- Holds an air knife and a small fume nozzle in front of a laser scanner, so that spatter is blown away before it reaches the glass.
- Datum: the beam's middle; x points away from the robot.
- At this distance the beam sweeps a field of 125 mm in x by 145 mm in y. Nothing may stand in it.
- Four 25.4 mm posts end here, with M8 threads at x ±68, y ±100.
- Air knife, 0.45 kg: M8 threads at x 103, y ±50.
- Fume nozzle, 0.08 kg: M8 threads at x ±32, y −100, on the opposite face.
- The robot moves fast, and spatter hits the part directly.
- 400 a year.

The frame carries half a kilogram and must leave the beam free, so it is one flat plate with a window: 9.53 mm 6061-T6, laser-cut, tumbled and anodised. No machining follows the laser.

The window is 140 × 160 mm, 7.5 mm clear of the beam's field on every side. Its 20 mm corner radii still leave 2 mm. Outside it the plate measures 212 × 236 mm. It isn't centred on the beam: it reaches to x 117 on the air knife's side but only to −95 on the other, where nothing is mounted beyond the posts.

All eight holes are 9 mm and take M8 screws into posts and nozzles. Between window and post holes 19.4 mm of metal remains, and 15.5 mm at the fume nozzle's holes, enough for the plate to tie the four posts together and stop them swaying singly.

The part in CadQuery (millimetres):

```python
"""Jet frame. The beam's middle, the brief's datum, lies at x = BEAM_Z, y = 0."""

import cadquery as cq

CLEAR = {3: 3.4, 4: 4.5, 5: 5.5, 6: 6.6, 8: 9, 10: 11, 12: 13.5, 16: 17.5, 20: 22}


def grid(xs, ys):
    return [(x, y) for x in xs for y in ys]


BEAM_Z = 429
POST_SPOTS = grid((BEAM_Z - 68, BEAM_Z + 68), (-100, 100))
JET_FRAME, JET_WINDOW, JET_MIDDLE = (212, 236, 9.53), (140, 160), 440
NOZZLE_HOLES, SHIELD_HOLES = grid((532,), (-50, 50)), grid((397, 461), (-100,))

window = (
    cq.Workplane("XY")
    .center(BEAM_Z, 0)
    .rect(*JET_WINDOW)
    .extrude(JET_FRAME[2])
    .edges("|Z")
    .fillet(20)
)

result = (
    cq.Workplane("XY")
    .center(JET_MIDDLE, 0)
    .rect(*JET_FRAME[:2])
    .extrude(JET_FRAME[2])
    .edges("|Z")
    .fillet(10)
    .cut(window)
    .cut(
        cq.Workplane("XY")
        .pushPoints(POST_SPOTS + NOZZLE_HOLES + SHIELD_HOLES)
        .circle(CLEAR[8] / 2)
        .extrude(JET_FRAME[2])
    )
)
```
